A flat push button, 16 mm in the body and 20 mm across its head, has to sit on the outside of a vertical painted tube of 80 mm diameter and face straight outward. Its body is 6 mm deep, its two wires come out of a 4.2 mm hole in the tube 5.5 mm below the button's axis, and a housing roof lies 15 mm below that axis. A thumb presses with about 50 N, dust and drips reach it from all sides, and the tube may not be drilled any further; 60 a year.

A flat button on a round tube needs a collar with a saddle-shaped back. At 60 a year a mould isn't worth making, and the saddle takes extra set-ups on a mill, so I print it in PA12 and paint it.

The collar is 24 mm outside with a 16.2 mm bore, a slip fit on the button's body. A printed bore can come out 0.2 mm tight, so it is kept free of paint and sanded until the button slips in. A radius of 12 mm leaves 3 mm above the roof. The wire hole's far edge lies 7.6 mm from the axis, inside the 8.1 mm bore radius, so the collar covers it and no wire shows.

The front stands 12 mm off the tube, which leaves 6 mm behind the button's body for the wires to bend.

The back is cut to a 40.05 mm radius and bonded to the tube all round. The glue line also seals it there. The slip fit neither holds the button nor keeps drips out, so the button is bonded in too: a ring of neutral-cure silicone under its head, which overlaps the bore by 1.9 mm all round, holds it and closes the gap. Thumb force presses the joint together, so no screws are needed. A 1.5 mm radius rounds the front edge.

The model, in CadQuery:

```python
"""Button pod. Bonded to the tube, whose diameter is LARGE.link_d. The origin is where the button's axis meets the tube's; x points outward, z up."""

import cadquery as cq


class LARGE:
    link_d = 80


r = LARGE.link_d / 2
part = (
    cq.Workplane("YZ", origin=(r - 4, 0, 0))
    .circle(12)
    .circle(8.1)
    .extrude(16)
    .faces(">X")
    .edges(cq.selectors.RadiusNthSelector(-1))
    .fillet(1.5)
    .cut(cq.Workplane("XY").circle(r + 0.05).extrude(20, both=True))
)

result = part
```
